- Road wheel for a toy car that runs on smooth floors; it should look like a spoked car wheel.
- The axle is a plain steel rod, 1.974 to 2.000 mm before 5 µm of plating. Its centre runs 15 mm above the floor.
- Distances from the axle's end, inward: a loose spacer, 3.8 mm across, must meet the hub at 6.5 mm. The car's deck begins at 11 mm, and the axle floats 0.4 mm each way. Outward there is 8 mm of room.
- A child presses the wheel on by hand, with the axle's other end on a table. It must find its place without measuring and cover the rod's end.
- Torque: up to 4.4 N mm from the stalled drive. Load: up to 25 N when a child leans on the car.
- Needed: 120,000 a year.

Fit on the rod is the hard part. A full-length tight bore would be too stiff for a child, so the bore is a 2.05 mm guide with only its last 2 mm tight, at 1.94 ± 0.032 mm. Even the widest land grips the thinnest rod. The bore is blind and 6.5 mm deep: the rod stops on its floor, which puts the hub's end at the spacer and covers the rod.

At 120,000 a year I mould tyre, spokes and hub in one, in polypropylene, which is tough and cheap.

The wheel is 30 mm across and 8.5 mm wide. It is hollow from the inner side, with a tyre wall of about 1.5 mm, a 1.8 mm web, 2.3 mm at the raised spokes, and a 4.6 mm hub, so that the walls stay similar. Five forked spokes are left between windows cut through the web.

The tread is highest 4 mm from the inner side, and the mould parts there. Two rows of 50 grooves, 0.3 mm deep and half a pitch apart, each widen toward their own side, so the tread needs no slides.

The part in build123d (millimetres):

```python
"""Wheel. Tyre, spokes and hub in one moulding; z = 0 is the open inner side, and the axle's end lies at z = 7."""

from functools import cache
from math import hypot, radians, tan
from build123d import *

LEAD_IN = 0.3  # chamfer at the bore's mouth
GUIDE_BORE, PRESS_BORE, BORE_RAMP = 2.05, 1.94, 0.2  # the wheel slides on, and grips by a short tight land
WHEEL_GRIP = 2
DRAFT = 1
WHEEL_D, WHEEL_W, WHEEL_WALL = 30, 8.5, 1.5
CROWN_Z, CROWN_DROP, SHOULDER_R, EDGE_R = 4, 0.2, 1.8, 0.9
GROOVES, GROOVE_DEPTH, GROOVE_W, GROOVE_MOUTH, GROOVE_END_D = 50, 0.3, 0.5, 0.7, 26  # two staggered rows that leave the mould along the axle
RIM_D, RIM_W, RIB_H, WEB = 23.6, 1, 0.5, 1.8
SPOKES, FORK_D = 5, 10.5  # the windows between the spokes begin at this circle
RIB_OUTLINE = [(3.3, 1.3), (10.2, 4.9)]  # half of a raised V: radius and half width, at its apex and at the rim
HEART_OUTLINE = [(4.5, 0.6), (9.9, 3.2), (10.7, 0.5), (9.8, 0.25)]  # half of the window in it
HEART_R = (0.6, 1.2)
CAP_D, CAP_H, PIP_D = 3.6, 0.2, 1.2
HUB_D, HUB_BORE_L, HUB_Z = 4.6, 6.5, 0.5  # the hub ends just inside the tyre
BASE = Align.CENTER, Align.CENTER, Align.MIN


def corners(sketch, *points):
    return [min(sketch.vertices(), key=lambda v: hypot(v.X - x, v.Y - y)) for x, y in points]


def push_bore(mouth, length, land_at, land):
    """Half section of a bore from z = mouth upward: a lead-in, a guide, and the tight land."""
    guide, tight, end = GUIDE_BORE / 2, PRESS_BORE / 2, land_at + land
    points = [(0, 0), (guide + LEAD_IN, 0), (guide, LEAD_IN), (guide, land_at - BORE_RAMP), (tight, land_at), (tight, end)]
    if end + BORE_RAMP < length:
        points += [(guide, end + BORE_RAMP), (guide, length)]
    with BuildSketch() as outline:
        Polygon(*[(r, mouth + z) for r, z in [*points, (0, length)]], align=None)
    return Plane.XZ * outline.sketch


def tyre_outline(sunk=0):
    """Half section of the solid tyre; sunk gives the floor of its grooves."""
    r, low, high = WHEEL_D / 2 - sunk, sunk, WHEEL_W - RIB_H + CAP_H - sunk
    with BuildSketch() as outline:
        Polygon((0, low), (r - CROWN_DROP, low), (r, CROWN_Z), (r - CROWN_DROP, high), (0, high), align=None)
        fillet(corners(outline, (r, high)), SHOULDER_R - sunk)
        fillet(corners(outline, (r, low)), EDGE_R - sunk)
    return Plane.XZ * outline.sketch


@cache
def tread_grooves():
    """One groove of each row. Both open toward their own side of the crown, and lie half a pitch apart."""
    floor, grooves = tyre_outline(GROOVE_DEPTH), []
    for end, turn in ((WHEEL_W, 0), (-GROOVE_DEPTH, 180 / GROOVES)):
        with BuildPart() as groove:
            with BuildSketch(Plane.YZ.offset(GROOVE_END_D / 2)):
                Polygon((-GROOVE_W / 2, CROWN_Z), (GROOVE_W / 2, CROWN_Z), (GROOVE_MOUTH / 2, end), (-GROOVE_MOUTH / 2, end), align=None)
            extrude(amount=WHEEL_D - GROOVE_END_D, dir=(1, 0, 0))
            revolve(floor.rotate(Axis.Z, 180), Axis.Z, mode=Mode.SUBTRACT)
            if end < 0:
                Cylinder(WHEEL_D / 2 - EDGE_R, WHEEL_W, mode=Mode.SUBTRACT)
        grooves.append(groove.part.rotate(Axis.Z, turn))
    return grooves


def mirrored(half):
    return [(x, -y) for x, y in half] + half[::-1]


face, inside, lean = WHEEL_W - RIB_H, WHEEL_D / 2 - WHEEL_WALL, tan(radians(DRAFT))
web, tyre, grooves = face - WEB, tyre_outline(), tread_grooves()
bore = push_bore(HUB_Z, HUB_BORE_L, HUB_BORE_L - WHEEL_GRIP, WHEEL_GRIP)
with BuildSketch() as heart:
    Polygon(*mirrored(HEART_OUTLINE), align=None)
    for (x, y), radius in zip(HEART_OUTLINE, HEART_R):
        fillet(corners(heart, (x, y), (x, -y)), radius)
with BuildSketch() as rib:
    Polygon(*mirrored([*RIB_OUTLINE, (RIM_D / 2, RIM_W)]), align=None)
    fillet(rib.vertices().group_by(Axis.X)[0], HEART_R[1])
with BuildPart() as wheel:
    revolve(tyre, Axis.Z)
    with Locations((0, 0, face)):
        Cylinder(RIM_D / 2, RIB_H, align=BASE)
    with BuildSketch(Plane.XY.offset(face)):  # the middle lies sunk between five raised Vs
        Circle(RIM_D / 2 - RIM_W)
        with PolarLocations(0, SPOKES):
            add(rib.sketch, mode=Mode.SUBTRACT)
        Circle(CAP_D / 2, mode=Mode.SUBTRACT)
    extrude(amount=RIB_H, mode=Mode.SUBTRACT)
    with Locations((0, 0, face + CAP_H)):
        Cylinder(CAP_D / 2, RIB_H, align=BASE, mode=Mode.SUBTRACT)
        Cylinder(PIP_D / 2, RIB_H - CAP_H, align=BASE)
    with BuildSketch(Plane.XZ) as hollow:
        Polygon((0, 0), (inside, 0), (inside - web * lean, web), (HUB_D / 2 + web * lean, web), (HUB_D / 2, HUB_Z), (0, HUB_Z), align=None)
        fillet(hollow.vertices().group_by(Axis.Y)[-1], EDGE_R)
    revolve(axis=Axis.Z, mode=Mode.SUBTRACT)
    revolve(bore, Axis.Z, mode=Mode.SUBTRACT)
    with BuildSketch(Plane.XY.offset(web)):  # five windows between the spokes, and five hearts in the forks
        Circle(RIM_D / 2 - RIM_W)
        Circle(FORK_D / 2, mode=Mode.SUBTRACT)
        with PolarLocations(0, SPOKES):
            add(rib.sketch, mode=Mode.SUBTRACT)
            add(heart.sketch)
    extrude(amount=WHEEL_W - web, mode=Mode.SUBTRACT)
    with PolarLocations(0, GROOVES):
        add(grooves, mode=Mode.SUBTRACT)

result = wheel.part
```
